Design the closing plate for the rear end of the arm's spring balancer. The plate's outer face is zero, and its inner face lies on the end face of the iron body.

That face is an octagon, 368 mm across flats, its corners turned off at 194 mm radius, round a 322 mm bore. Eight M12 threads lie toward its corners on a 358 mm circle. Inside is a piston with a flat face 190 mm across. Three M12 screw heads stand 9 mm proud of it, within 27 mm of the centre.

When the rod is unhooked, the springs drive the piston back onto this plate with 23 kN. To hook it up again, a fitter must push the piston 15 mm forward from outside, against 24 kN, with hand tools, and hold it there. A thin cap, 200 mm across, with four M6 screws on a 180 mm circle, covers the middle the rest of the time. Indoor plant, dust and splashes; 1,500 a year.

Two jobs: catch the piston, and let a fitter jack it forward. Both suit a flat plate of S355, 12.7 mm thick, laser cut, tapped and painted.

The outline follows the body's octagon, with its corners cut back to 193 mm radius. A 64 mm hole in the middle lets the three screw heads through, so the piston lands on its flat face and not on them.

Three M12 threads at 48 mm radius take jack screws. Each pushes 8 kN on the piston's flat face and has 12.7 / 1.75 = 7 turns of thread. This is the plate's hardest case: held at its outer screws, it bends by about 8,100 N mm per mm at the central hole, so 6 × 8,100 / 12.7² = 300 MPa against a yield of 355 MPa. That is acceptable for occasional service, but there is little to spare. Four M6 threads on the 180 mm circle hold the cap.

One hazard stands. Even with the rod unhooked, the eight outer screws hold back 23 kN, and a bare plate wouldn't say so: whoever undoes them lets the springs throw out plate and piston. So a printed polyester warning sign, 50 by 100 mm, is stuck on the painted outer face, between the cap and these screws: springs under load, undo only with the plate held in a press. Its middle lies 135 mm from the plate's, toward one of the flats, and its long sides run along that flat. There it clears both the cap and the screw heads by 10 mm.

The part in CadQuery (millimetres):

```python
"""Rear plate. Its outer face, under the cap, is z = 0; its inner face, at z = 12.7, lies on the end face of the iron body."""

import math
import cadquery as cq


def polar(radius, angle):
    return (radius * math.cos(math.radians(angle)), radius * math.sin(math.radians(angle)))


CLEARANCE = {3: 3.4, 4: 4.5, 5: 5.5, 6: 6.6, 8: 9, 10: 11, 12: 13.5, 16: 17.5, 20: 22}
PLATE = 12.7
BALANCER_FLAT = 184

# Bolt circles: radius, start angle, sweep, count
REAR_PLATE_SCREWS = (179, 22.5, 360, 8)  # they hold back 23 kN: a warning sign, 50 by 100, is stuck on the painted outer face between them and the cap
CAP_SCREW_SPOTS = (90, 45, 360, 4)
JACK_THREADS = (48, 60, 360, 3)  # jack screws here push the piston forward against its springs


def rear_plate_blank():
    corner_radius = BALANCER_FLAT / math.cos(math.radians(22.5))
    octagon = (
        cq.Workplane("XY")
        .polyline([polar(corner_radius, 22.5 + 45 * k) for k in range(8)])
        .close()
        .extrude(PLATE)
    )
    return (
        cq.Workplane("XY")
        .circle(193)
        .circle(32)
        .extrude(PLATE)
        .intersect(octagon)
        .polarArray(*REAR_PLATE_SCREWS)
        .circle(CLEARANCE[12] / 2)
        .cutBlind(PLATE)
    )


plate = (
    rear_plate_blank()
    .polarArray(*CAP_SCREW_SPOTS)
    .circle(6 / 2)
    .cutBlind(PLATE)
    .polarArray(*JACK_THREADS)
    .circle(12 / 2)
    .cutBlind(PLATE)
)

result = plate
```
